Design the soft face of a hand valve for R134a. It sits in the tip of a stainless steel stem and is pressed onto a seat by an M8 × 1 thread.

- **Stem:** a round pocket, 8.5 mm across and 2.5 mm deep. Once the part is in, the pocket's rim is spun inward: the mouth closes to 7.5 mm and widens back to 8.5 mm over the first 1 mm of depth.
- **Seat:** a flat, machined aluminium face round a 4.5 mm hole. The steel tip must never touch it.
- **Load:** 1 N·m at the knob gives a thrust of about 600 N (1 N·m / (0.2 × 8 mm)).
- **Medium:** R134a with oil, from vacuum to 25 bar.
- Each cart has two, so 4,000 are needed a year.

The pad must seal on bare aluminium without marking it, and stay in the stem when the valve opens. Acetal is softer than the seat and withstands R134a and oil.

It is 3 mm thick in a pocket of 2.5 mm, so it stands 0.5 mm proud and keeps the steel off the seat. At 8.45 mm across it drops into the 8.5 mm pocket. The front edge is a cone, 0.75 mm in over 1.5 mm of height. The spun rim closes over this cone and holds the pad.

The flat that remains is 6.95 mm across. Round the 4.5 mm hole it bears on 22 mm²: 600 N / 22 mm² = 27 MPa, under half of acetal's yield of roughly 65 MPa.

It is turned and parted from rod, and the back is faced in a second chucking. So plain a disc needs no mould at 4,000 a year. A small chamfer at the back eases it into the pocket.

The model, in CadQuery:

```python
"""Valve pad."""

import cadquery as cq

PAD_D = 8.45
PAD_T = 3
PAD_LIP = 0.5

pad = (
    cq.Workplane("XZ")
    .polyline([
        (0, 0),
        (PAD_D / 2 - 1.5 * PAD_LIP, 0),
        (PAD_D / 2, 3 * PAD_LIP),
        (PAD_D / 2, PAD_T - 0.4),
        (PAD_D / 2 - 0.3, PAD_T),
        (0, PAD_T),
    ])
    .close()
    .revolve(360, (0, 0, 0), (0, 1, 0))
)

result = pad
```
